Once the wheels and bands of a self-inking date stamp are on their carrier, this cheek closes its open end and carries that end on a 3 mm pivot rod, the datum axis. The carrier's end face meets it with a 1.4 x 3 mm tenon centred 4.3 mm above the axis, and with a socket 2 mm in diameter and 4 mm deep, 12 mm below it. A 2.4 mm pin fixed in the frame, its end 1.25 mm from that face, has to steer the cheek while its distance from the axis changes between 8.75 and 3.4 mm; the frame's wall is 2.65 mm from the face, and the bands' flat seat beside the cheek ends 7.2 mm above the axis. About 12.5 N passes through it at each print, and 300,000 a year are wanted.

Only 2.65 mm lies between the carrier and the frame's wall, so the cheek is a plate 2.4 mm thick at the pivot, slimming to 1.8 mm at the wheel end. The pin steers it through a straight track 2.7 mm wide, cut in the outer face from the pivot to the open tip. The floor left under the track is 1.05 mm, which clears the pin's end by 0.2 mm.

I choose acetal because the cheek turns on the rod and rubs on the pin. With nothing undercut, it comes from a two-plate mould parted at the inner face.

Nothing may stand out towards the wall, so screws are out. The tenon goes through a 1.6 x 3.2 mm hole and is upset with heat into a recess 0.7 mm deep. A 1.9 mm peg, 3.5 mm long with a bevelled end, enters the socket and keeps the axle in line.

CAD program (OpenSCAD, mm):

```openscad
// Closing cheek.

$fn = 96;

PLAY = 0.2;  // of moulded running fits
LEAD_IN = 0.3;
TYPE_REACH = 9.2;  // from the pivot to the printing face
GUIDE_L = 1.4;
TRACK_W = 2.7;  // for the guide pin
SLOT_W = 3.2;  // diameter of the pivot rod's hole
GAP_W = 27.8;  // between the side walls
AXLE_DROP = 12;
WIDE_L = 7.4;
NARROW_L = 3.6;
WHEEL_GAP = 0.1;
SPAN = 2 * WIDE_L + 2 * NARROW_L + 5 * WHEEL_GAP;  // between the cheeks
CHEEK_T = 2.4;
CHEEK_TIP_T = 1.8;
CHEEK_W = 9;
CHEEK_WAIST = 3;
CHEEK_TIP_R = 3.4;
TRACK_FLOOR = GAP_W / 2 - GUIDE_L - PLAY - SPAN / 2;
BAND_T = 1.1;
RELIEF = 0.9;
BLOCK_L = 3.8;
BRIDGE_Z = TYPE_REACH - RELIEF - BAND_T;
BRIDGE_W = BLOCK_L + 1;
BRIDGE_T = 1.4;
BRIDGE_EDGE = 0.5;
TENON_H = 3;
STAKE_W = 3;
STAKE_H = 0.7;
PEG_D = 2;
PEG_L = 3.5;
TENON_Z = BRIDGE_Z - BRIDGE_T - TENON_H / 2;

EPS = 0.01;

// Extrudes a profile drawn in y and z along x, from the given x.
module extrude_x(x, length) {
    translate([x, 0, 0])
        rotate([90, 0, 90])
            linear_extrude(length)
                children();
}

module cheek_outline() {
    top = BRIDGE_W / 2 + BRIDGE_EDGE;
    lean = atan((CHEEK_W / 2 - top) / (BRIDGE_Z + CHEEK_WAIST));  // of the upper sides
    corner_y = top - BRIDGE_EDGE * tan(45 - lean / 2);

    difference() {
        union() {
            hull() {
                polygon([
                    [-CHEEK_TIP_R, -AXLE_DROP], [-CHEEK_W / 2, -CHEEK_WAIST],
                    [CHEEK_W / 2, -CHEEK_WAIST], [CHEEK_TIP_R, -AXLE_DROP]
                ]);
                for (side = [-1, 1])
                    translate([side * corner_y, BRIDGE_Z - BRIDGE_EDGE])
                        circle(r = BRIDGE_EDGE);
            }
            translate([0, -AXLE_DROP])
                circle(r = CHEEK_TIP_R);
        }
        circle(d = SLOT_W);
    }
}

// The right-hand cheek, with the guide pin's track in its outer face.
module cheek() {
    inner = SPAN / 2;
    tip = -AXLE_DROP - CHEEK_TIP_R;

    difference() {
        extrude_x(inner, CHEEK_T)
            cheek_outline();

        // taper
        rotate([90, 0, 0])
            linear_extrude(2 * CHEEK_W, center = true)
                polygon([
                    [inner + CHEEK_TIP_T, tip - 1],
                    [inner + CHEEK_T + 1, tip - 1],
                    [inner + CHEEK_T + 1, -CHEEK_WAIST],
                    [inner + CHEEK_T, -CHEEK_WAIST],
                    [inner + CHEEK_TIP_T, tip]
                ]);

        // track
        extrude_x(inner + TRACK_FLOOR, CHEEK_T)
            translate([0, (tip - 1) / 2])
                square([TRACK_W, -tip + 1], center = true);
    }
}

// mortise, room for the staked head, and peg
module mortise() {
    extrude_x(SPAN / 2 - EPS, CHEEK_T + 2 * EPS)
        translate([0, TENON_Z])
            square([BRIDGE_T + PLAY, TENON_H + PLAY], center = true);
}

module stake() {
    extrude_x(SPAN / 2 + CHEEK_T - STAKE_H, STAKE_H + EPS)
        translate([0, TENON_Z])
            square([STAKE_W + PLAY, TENON_H + PLAY], center = true);
}

module peg() {
    r = (PEG_D - PLAY / 2) / 2;
    translate([SPAN / 2 - PEG_L, 0, -AXLE_DROP])
        rotate([0, 90, 0])
            rotate_extrude()
                polygon([
                    [0, 0], [r - LEAD_IN, 0], [r, LEAD_IN],
                    [r, PEG_L + EPS], [0, PEG_L + EPS]
                ]);
}

union() {
    difference() {
        cheek();
        mortise();
        stake();
    }
    peg();
}
```
